On a demolition machine, hydraulic oil flows back from the filter to the tank at 66 l/min through a steel pipe of 22 mm outside diameter and 2 mm wall, and this part connects that pipe to the tank so that fitters can undo it. The tank wall is a 15 mm steel plate with a 26 mm hole; on the hole's axis the pipe ends 19 mm outside the wall, held by an M30 × 2 union nut with a cutting ring to ISO 8434-1, whose thread is 14 mm long. The joint must stay oil-tight under constant vibration, and 40 are needed a year.

The wall is plain steel plate, so a stub welded to it gives a tight joint with no second seal. It is turned from S355 bar, which welds well.

A spigot 25.6 mm across and 5 mm long centres it in the 26 mm hole. A 36 mm collar stands on the wall and gives the fillet weld a land away from the thread. Behind the M30 × 2 thread, 16 mm long, a 27 mm neck lets the threading tool run out.

The mouth is the standard 24° cone for the cutting ring. Below it the pipe sits in a 22.2 mm bore, loose enough for a bent pipe to enter, and stops on a shoulder 19 mm from the wall. From there the bore is 18 mm, the same as the pipe's, so the oil meets no step. At 66 l/min it flows at 4.3 m/s.

The model, in build123d:

```python
"""Return stub."""

import math
from collections import namedtuple
from build123d import *

WELD_FIT = 0.4
Union = namedtuple("Union", "thread tube")  # 24 degree cone, ISO 8434-1
RETURN = Union(30, 22)
STUB_L = 28
STUB_THREAD = 16
STUB_SEAT = 9
TANK_T = 5


def face_of(arcs):
    """A face, normal +Z, from corners (start, middle, end) joined by straight lines."""
    edges = []
    for (a, m, b), following in zip(arcs, arcs[1:] + arcs[:1]):
        if (b - a).length > 1e-6:
            edges.append(Edge.make_three_point_arc(a, m, b))
        if (following[0] - b).length > 1e-6:
            edges.append(Edge.make_line(b, following[0]))
    face = Face(Wire(edges))
    return face if face.normal_at().Z > 0 else -face


def outline(*corners):
    """A sketch through corners (x, y) or (x, y, fillet radius)."""
    points, arcs = [Vector(c[0], c[1]) for c in corners], []
    for k, (p, corner) in enumerate(zip(points, corners)):
        if len(corner) == 2:
            arcs.append((p, p, p))
            continue
        back, on = (points[k - 1] - p).normalized(), (points[(k + 1) % len(points)] - p).normalized()
        half, r = math.acos(back.dot(on)) / 2, corner[2]
        arcs.append((p + back * (r / math.tan(half)), p + (back + on).normalized() * (r / math.sin(half) - r), p + on * (r / math.tan(half))))
    return face_of(arcs)


def half_section(*corners):
    """A sketch to revolve about Z, through corners (diameter, z) or (diameter, z, fillet radius)."""
    return Plane.XZ * outline(*[(c[0] / 2, *c[1:]) for c in corners])


union = RETURN
play = 0.2

d, tube, neck = union.thread, union.tube, STUB_L - STUB_THREAD
with BuildPart() as part:
    revolve(half_section((tube - 4, -TANK_T), (d - 4 - WELD_FIT, -TANK_T), (d - 4 - WELD_FIT, 0), (d + 6, 0), (d + 6, neck - 5), (d - 3, neck - 5), (d - 3, neck), (d, neck), (d, STUB_L - 1.5), (d - 3, STUB_L),
                         (tube + 2.5, STUB_L), (tube + play, STUB_L - 6 + 2.5 * play), (tube + play, STUB_L - STUB_SEAT), (tube - 4, STUB_L - STUB_SEAT)))

result = part.part
```
